Design the upper case of a bench shaker, 1,000 a year, wiped with ethanol and exposed to spills. Heights are from the bench, x and y from the case centre, front at -y. It meets a 200 x 304 mm base at height 32, whose 3 mm lip stands 1.6 mm inside the outline, with a tongue 137.6 x 5.8 mm in front; 4.2 mm tapping screws arrive at (±35, -130, 62) and (±83, 136, 112). A foam-edged plate, 134 x 93 mm, orbits in the top on a 2 mm circle about (0, 36); its rubber skirt, 151 x 122 mm inside, has its roof at height 132. A keypad, 181 x 107 mm, lies at 45 degrees about (0, -110.5, 101.5): 0.25 mm film over a 1 mm layer 4.5 mm smaller all round, with a 78 x 17.5 mm window at (0, 21) and a rear plug at (46, -20) from its middle. Fans blow across at y = -4 to 76, heights 80 to 120. A mains inlet, 52 x 31 mm, is centred at (-40, 53) in the rear.

The top must drain and the front carries a recessed keypad, so the case is moulded in flame-retardant ABS, with 3 mm walls and 2 degrees of draft. The mould opens vertically. Only the vents, two rows of 13 slots in each side, need slides; the notches for the inlet and the base's tongue are open at the lower edge.

- **Opening:** 139 x 103 mm leaves 69.5 - 67 - 1 = 1.5 mm beside the orbiting foam.
- **Water:** a kerb rises to 131 mm under the skirt. The floor round it falls to a gutter at 126 mm behind, and a scupper leads over the rear wall at x = 30, away from the inlet at x = -40.
- **Keypad:** this wall is 4.2 mm thick, because the beds take 1.25 mm and leave 2.9 mm. Square bank edges on a 45 degree face would lock in the mould, so they lean back 47 degrees.
- **Screws:** four bosses hang from the wall with 3.4 mm holes.

The part in CadQuery (millimetres):

```python
"""Housing."""

import math
import cadquery as cq

WIDTH, DEPTH, WALL, DRAFT = 200, 304, 3, 2
BOW_R, FRONT_R, REAR_R, EDGE_R = 450, 25, 12, 4
SEAM_Z = 32
LIP_H = 3
SEAM_GAP = 0.2
ROOT_R = WALL / 2
TONGUE_W, TONGUE_H = 138, 6
TOP_Z, CROWN_Y, CROWN_R, BLEND_R = 147, -35, 1100, 25
RECESS_W, RECESS_D, RECESS_Y, RECESS_Z, RECESS_R = 165, 166, 43, 130.5, 12
GUTTER_Y, GUTTER_Z, FALL, SCUPPER_X, SCUPPER_W, SCUPPER_L = 100, 126, 1, 30, 30, 60  # the recess drains over the rear wall, clear of the mains inlet
OPENING_W, OPENING_D, KERB_W, KERB_Z = 139, 103, 2.5, 131  # under the skirt
VENTS, VENT_PITCH, VENT_W, VENT_L, VENT_Z, VENT_ROWS = 13, 9.8, 4, 35, 93, 39
CASE_SCREWS = [(s * x, y, z) for x, y, z in ((35, -130, 62), (83, 136, 112)) for s in (-1, 1)]
INLET_X, INLET_Z, INLET_CUT = -40, 53, (47.5, 27.5)  # IEC 60320 C14 with fuse and switch
SLOPE, PANEL_Y, PANEL_Z, PANEL_WALL = 45, -110.5, 101.5, 4.2
PANEL = cq.Plane((0, PANEL_Y, PANEL_Z), (1, 0, 0), (0, -math.sin(math.radians(SLOPE)), math.cos(math.radians(SLOPE))))
PAD_W, PAD_TOP, PAD_TOP_R, PAD_LOW, PAD_LOW_R, PAD_CORNERS = 181, 55, 620, -52, 300, (10, 16)
FILM_T, SPACER_T, KEY_BOARD_T, PAD_MARGIN = 0.254, 0.2, 0.8, 4.5  # film of 0.010 inch
PAD_T = FILM_T + SPACER_T + KEY_BOARD_T
WINDOW_Y, WINDOW_W, WINDOW_H = 21, 78, 17.5
KEY_PLUG = (46, -20)
PANEL_HOLES = [(0, WINDOW_Y, WINDOW_W + 2, WINDOW_H + 2), (*KEY_PLUG, 22, 13)]
DRIVE_Y = 36


def tan(degrees):
    return math.tan(math.radians(degrees))


def turned(*outline):
    """A solid of revolution about Z through (radius, height) points."""
    return cq.Workplane("XZ").polyline(outline).close().revolve(360, (0, 0), (0, 1))


def drafted(width, depth, radius, z, height, draft, floor_r=0):
    """A rounded block from z, which narrows by the draft along its height; floor_r rounds its lower edge."""
    outline = cq.Sketch().rect(width, depth).vertices().fillet(radius)
    block = cq.Workplane("XY", origin=(0, 0, z)).placeSketch(outline).extrude(height, taper=draft)
    if floor_r:
        block = block.faces("<Z").edges().fillet(floor_r)
    return block


def plan(inset=0):
    """The outline of the case at the seam, drawn in all round."""
    x, y, bow = WIDTH / 2 - inset, DEPTH / 2 - inset, BOW_R - inset
    front = -y + bow - math.sqrt(bow**2 - x**2)
    return (
        cq.Sketch()
        .segment((x, front), (x, y))
        .segment((x, y), (-x, y))
        .segment((-x, y), (-x, front))
        .arc((-x, front), (0, -y), (x, front))
        .assemble()
        .vertices("<Y")
        .fillet(FRONT_R - inset)
        .reset()
        .vertices(">Y")
        .fillet(REAR_R - inset)
        .reset()
    )


def rising(inset, height):
    """The plan, carried up from the seam."""
    return cq.Workplane("XY", origin=(0, 0, SEAM_Z)).placeSketch(plan(inset)).extrude(height, taper=DRAFT)


def notch(x, y, width, height):
    """A notch in the housing's lower edge, through the front or rear wall."""
    top = width / 2 - height / tan(85)
    return (
        cq.Workplane("XZ", origin=(x, y + 14, SEAM_Z))
        .polyline([(-width / 2, 0), (width / 2, 0), (top, height), (-top, height)])
        .close()
        .extrude(28)
        .edges("|Y and >Z")
        .fillet(5)
    )


def keypad_outline(inset=0):
    x = PAD_W / 2 - inset
    top_r, low_r = PAD_TOP_R - inset, PAD_LOW_R - inset
    top = PAD_TOP - PAD_TOP_R + math.sqrt(top_r**2 - x**2)
    low = PAD_LOW + PAD_LOW_R - math.sqrt(low_r**2 - x**2)
    return (
        cq.Sketch()
        .segment((x, low), (x, top))
        .arc((x, top), (0, PAD_TOP - inset), (-x, top))
        .segment((-x, top), (-x, low))
        .arc((-x, low), (0, PAD_LOW + inset), (x, low))
        .assemble()
        .vertices(">Y")
        .fillet(PAD_CORNERS[0] - inset)
        .reset()
        .vertices("<Y")
        .fillet(PAD_CORNERS[1] - inset)
        .reset()
    )


def recess(inset=0):
    """The hollow in the top; its floor falls from front and rear to a gutter behind the opening."""
    rise = (RECESS_Z - GUTTER_Z) / (RECESS_Y + RECESS_D / 2 - GUTTER_Y)
    block = drafted(RECESS_W + 2 * inset, RECESS_D + 2 * inset, RECESS_R + inset, GUTTER_Z - inset - 1, 35, -3)
    return (
        cq.Workplane("YZ", origin=(-WIDTH, GUTTER_Y, GUTTER_Z - inset))
        .polyline([(0, 0), (RECESS_D, RECESS_D * rise), (-RECESS_D, RECESS_D * rise), (-RECESS_D, RECESS_D * tan(FALL))])
        .close()
        .extrude(2 * WIDTH)
        .intersect(block.translate((0, RECESS_Y, 0)))
        .edges()
        .filter(lambda e: e.BoundingBox().zmax < RECESS_Z + 1 and abs(e.Center().y - GUTTER_Y) > 1)
        .fillet(ROOT_R + inset)
    )


def housing_form(inset=0, panel_inset=0):
    """The solid shape of the housing: outside, or so far inside its wall."""
    above = PANEL.toWorldCoords((0, 0, DEPTH / 2 - panel_inset))  # middle of the square cut away over the panel
    side = (
        cq.Sketch()
        .push([(CROWN_Y, TOP_Z - CROWN_R)])
        .circle(CROWN_R - inset)
        .reset()
        .rect(DEPTH + 20, DEPTH + 20, mode="i")
        .push([(above.y, above.z)])
        .rect(DEPTH, DEPTH, SLOPE, mode="s")
        .reset()
        .vertices(">Y")
        .fillet(BLEND_R - inset)
        .reset()
    )

    def is_rim(e):
        box = e.BoundingBox()
        across = e.geomType() == "LINE" and box.xlen > 100 and e.Center().y < 0
        return box.zmin > SEAM_Z + 1 and not across

    form = (
        rising(inset, TOP_Z - SEAM_Z + 2)
        .intersect(cq.Workplane("YZ", origin=(-WIDTH, 0, 0)).placeSketch(side).extrude(2 * WIDTH))
        .edges()
        .filter(is_rim)
        .fillet(EDGE_R - inset)
        .cut(recess(inset))
    )
    # the mouth of the recess is the only hole in a face of the form
    mouth = form.faces().filter(lambda f: len(f.innerWires()) > 0).val().innerWires()[0]
    form = form.newObject(mouth.Edges()).fillet(ROOT_R)
    scupper = (
        drafted(SCUPPER_W + 2 * inset, SCUPPER_L + 2 * inset, 3 + inset, -inset, 20, -3, ROOT_R + inset)
        .rotate((0, 0, 0), (1, 0, 0), -FALL)
        .translate((SCUPPER_X, GUTTER_Y + SCUPPER_L / 2 - 5, GUTTER_Z - 1))
    )
    return form.cut(scupper)


def housing_opening():
    return drafted(OPENING_W, OPENING_D, 3, GUTTER_Z - WALL, 12, -DRAFT).translate((0, DRIVE_Y, 0))


housing = (
    housing_form()
    .cut(housing_form(WALL, PANEL_WALL))
    .cut(rising(WALL / 2 - SEAM_GAP / 2, LIP_H + SEAM_GAP))  # rebate for the base's lip
    .cut(notch(0, -DEPTH / 2 + 5, TONGUE_W, TONGUE_H))
    .cut(notch(INLET_X, DEPTH / 2, INLET_CUT[0] + 14, INLET_Z - SEAM_Z + 17))
)

# a kerb keeps spills out of the opening
kerb_w, kerb_d = OPENING_W + 2 * KERB_W, OPENING_D + 2 * KERB_W
kerb = drafted(kerb_w, kerb_d, 3 + KERB_W, GUTTER_Z, KERB_Z - GUTTER_Z, DRAFT)
housing = (
    housing.union(kerb.translate((0, DRIVE_Y, 0)))
    .edges(
        cq.selectors.BoxSelector(
            (-kerb_w / 2 - 1, DRIVE_Y - kerb_d / 2 - 1, GUTTER_Z),
            (kerb_w / 2 + 1, DRIVE_Y + kerb_d / 2 + 1, KERB_Z - 1),
            boundingbox=True,
        )
    )
    .fillet(ROOT_R)
    .cut(housing_opening())
)

# screw bosses, cored up to the wall
boss = turned((1.7, 0), (4.3, 0), (4.3 + 25 * tan(1), 25), (1.7 - 25 * tan(0.5), 25))
boss_limit = housing_form(WALL - 0.5, PANEL_WALL - 0.5)
for screw in CASE_SCREWS:
    housing = housing.union(boss.translate(screw).intersect(boss_limit))

for deep, inset in ((FILM_T, 0), (PAD_T, PAD_MARGIN)):  # beds of key film and key board; their banks lean back so that they draw
    bed = (
        cq.Workplane(PANEL)
        .workplane(offset=-deep)
        .placeSketch(keypad_outline(inset - 0.3))
        .extrude(deep + 0.3, taper=-SLOPE - 2)
    )
    housing = housing.cut(bed)

for x, y, width, height in PANEL_HOLES:
    housing = housing.cut(cq.Workplane(PANEL).center(x, y).rect(width, height).extrude(-PANEL_WALL))

for x in (WIDTH / 2, -WIDTH / 2):
    vents = (
        cq.Workplane("YZ", origin=(x - 8, DRIVE_Y, VENT_Z))
        .rarray(VENT_PITCH, VENT_ROWS, VENTS, 2)
        .slot2D(VENT_L, VENT_W, 90)
        .extrude(16)
    )
    housing = housing.cut(vents)

result = housing
```
